When a wall printer is pushed by hand, an extra wheel at its side is lowered to lift the driven wheels off the floor. This part holds that wheel and sets its height.

Datum: the deck's top, at the vertical mounting face beside the deck.
- Two fixed M6 screws stand in the mounting face, 30 and 62 mm up; wing nuts clamp them
- The deck's edge lies 1 mm behind that face
- Raised, the wheel's axis is 78 mm below the datum and 60 mm out; it runs parallel to the face
- The wheel's middle lies 13 mm to one side of the screws' line; its hub is 25.4 mm wide and turns on a 12 mm bush, 26 mm long, clamped by an M8 screw held from that side
- Stroke 28 mm down, with a positive stop at both ends
- Wheel load 250 N upward
- 200 a year; handled on building sites

One slot does the guiding and the stopping. It is 6.6 mm wide and 66 mm long. The two M6 screws span 32 + 6 = 38 mm, so 28 mm of stroke remains, and the slot's ends meet the screws at both limits.

The arm is one piece of 3.04 mm DC01 steel, laser-cut, bent once and powder coated. One leg lies flat on the mounting face. The other is a cheek beside the wheel, with a 9 mm hole for the M8 screw. The cheek's inner face is 13 mm from the wheel's middle and leaves 0.3 mm beside the hub.

The cheek is 22 mm wide above the deck and widens to 74 mm at the axle, where the wheel needs the reach. At deck level the L section takes 250 N x 55 mm = 13.8 N m. Its principal axes lie askew to this load, so it also bends sideways, and the cheek's free edge sees about 42 MPa.

In the lowered position only the nuts' friction resists the load, so the clamping needs a test.

The part in OpenSCAD (millimetres):

```openscad
// Auxiliary arm.

$fn = 96;

stout = 3.04;  // sheet gauge
bend_r = 4;
clear_6 = 6.6;
clear_8 = 9;
deck_z = 198;
aux_wheel = [241, 313, 120];
aux_drop = 28;
aux_x = 181;
aux_cheek = 26;
angle_holes = [30, 62];

reach = aux_wheel.x - aux_x;
axle = aux_wheel.z - deck_z;
top = angle_holes[1] + aux_drop + 12;
outer = aux_cheek + stout;
eps = 0.1;

function unit(v) = v / norm(v);
function xy(corner) = [corner[0], corner[1]];

// The arc of radius r that rounds corner b between its neighbours a and c.
function arc(a, b, c, r) =
    let (
        u = unit(a - b),
        v = unit(c - b),
        half = acos(u * v) / 2,
        centre = b + unit(u + v) * r / sin(half),
        from = b + u * r / tan(half) - centre,
        start = atan2(from.y, from.x),
        turn = u.y * v.x - u.x * v.y > 0 ? 1 : -1,
        sweep = turn * (180 - 2 * half),
        steps = ceil($fn * abs(sweep) / 360)
    )
    [for (i = [0 : steps])
        let (angle = start + sweep * i / steps)
        centre + r * [cos(angle), sin(angle)]];

// A polygon through the corners [u, v] or [u, v, radius].
module outline(corners) {
    n = len(corners);
    polygon([
        for (i = [0 : n - 1])
            let (corner = corners[i])
            each len(corner) > 2
                ? arc(xy(corners[(i + n - 1) % n]), xy(corner),
                      xy(corners[(i + 1) % n]), corner[2])
                : [corner]
    ]);
}

// The bent sheet, seen along z.
module sheet() {
    translate([0, 0, axle - 14 - eps])
        linear_extrude(top - axle + 14 + 2 * eps)
            outline([
                [reach + 14 + eps, outer],
                [0, outer, bend_r + stout],
                [0, -18],
                [stout, -18],
                [stout, aux_cheek, bend_r],
                [reach + 14 + eps, aux_cheek]
            ]);
}

// The arm's side view.
module side() {
    rotate([90, 0, 0])
        linear_extrude(100, center = true)
            outline([
                [-eps, axle - 14],
                [reach + 14, axle - 14, 12],
                [reach + 14, axle + 10, 12],
                [22, 0, 20],
                [22, top, 4],
                [-eps, top]
            ]);
}

// An upright slot through the flange.
module slot(middle, length, width) {
    translate([-eps, 0, middle])
        rotate([90, 0, 90])
            linear_extrude(stout + 2 * eps)
                hull()
                    for (side = [-1, 1])
                        translate([0, side * (length - width) / 2])
                            circle(d = width);
}

difference() {
    intersection() {
        sheet();
        side();
    }
    slot((angle_holes[0] + angle_holes[1] + aux_drop) / 2,
         angle_holes[1] - angle_holes[0] + aux_drop + 6, clear_6);
    translate([reach, outer + eps, axle])
        rotate([90, 0, 0])
            cylinder(d = clear_8, h = stout + 2 * eps);
}
```
